A portable machine stands on a welded floor frame. Pallets are pushed in past its two front corner posts, and this part keeps them off the post at floor level.

Datum: the post's inner face, at its front edge, on the floor.
- The post is 60 mm square. Behind it a sill continues in the same plane. The part joins both.
- Pallets slide on the floor. Their bottom boards are 17 mm thick, and their side should pass 182 mm from the datum face.
- A second guide begins 1,169 mm back. Its mouth is 125 mm from the datum face, and a pallet must not catch on it.
- Pallets are also drawn out forward, loaded.
- The corner is bolted to the floor here with an M12 anchor.
- Left and right corners are mirror images. 80 pieces a year.

The part is a flat guide on the floor, so I cut it by laser from 8 mm S235, which welds to the post and sill. At 8 mm its edge meets the pallet's 17 mm bottom board, and the board cannot ride over it easily.

It is 135 mm wide. A pallet that rubs along its whole straight edge therefore runs 10 mm inside the next guide's mouth at 125 mm. It is 1,290 mm long against post and sill, which gives a long weld. The last 120 mm slant back to the sill, so a pallet drawn out forward meets a slope and not a square end.

The length also keeps a crooked pallet off the next guide. The straight edge runs to 1,170 mm, so it holds the pallet's leading corner as far as the mouth. On a plate 700 mm long it ends at 580 mm, 589 mm short of the mouth, and a pallet that turns by 1° about that end swings 10 mm outward at the mouth and catches. The next guide is 60 mm above the floor, which leaves 52 mm between it and the plate.

A 14 mm hole takes the M12 anchor, 67.5 mm from the post's face and 90 mm from the front. The plate has no countersinks or bends, so the same piece turned over serves the other corner. Corners are rounded to 5 mm, and cut edges are broken by 0.3 mm before coating.

The part in FreeCAD (millimetres):

```python
"""Shoe. The corner post's floor plate; its edge keeps a pallet off the post."""

import FreeCAD as App
import Part
from FreeCAD import Vector

SHOE_W, SHOE_L, SHOE_T = 135, 1290, 8  # so long that the straight edge reaches the next guide's mouth
EDGE = 0.3  # on pieces too large to tumble, cut edges are broken so much before coating, by hand or on the mill


def break_edges(piece):
    """All edges of both faces of a plate, or of both ends of a sawn length."""
    box = piece.BoundBox
    edges = [
        e for e in piece.Edges
        if min(abs(e.CenterOfMass.z - box.ZMin), abs(e.CenterOfMass.z - box.ZMax)) < 0.01
    ]
    return piece.makeChamfer(EDGE, edges)


plan = Part.makePolygon([
    Vector(0, 0, 0),
    Vector(SHOE_W, 0, 0),
    Vector(SHOE_W, SHOE_L - 120, 0),
    Vector(0, SHOE_L, 0),
    Vector(0, 0, 0),
])
shoe = Part.Face(plan).extrude(Vector(0, 0, SHOE_T))
corners = [e for e in shoe.Edges if abs(e.CenterOfMass.z - SHOE_T / 2) < 0.01]
shoe = shoe.makeFillet(5, corners)
shoe = break_edges(shoe)
shoe = shoe.cut(Part.makeCylinder(14 / 2, SHOE_T + 2, Vector(SHOE_W / 2, 90, -1)))  # for a floor anchor

result = shoe
Part.show(result)
```
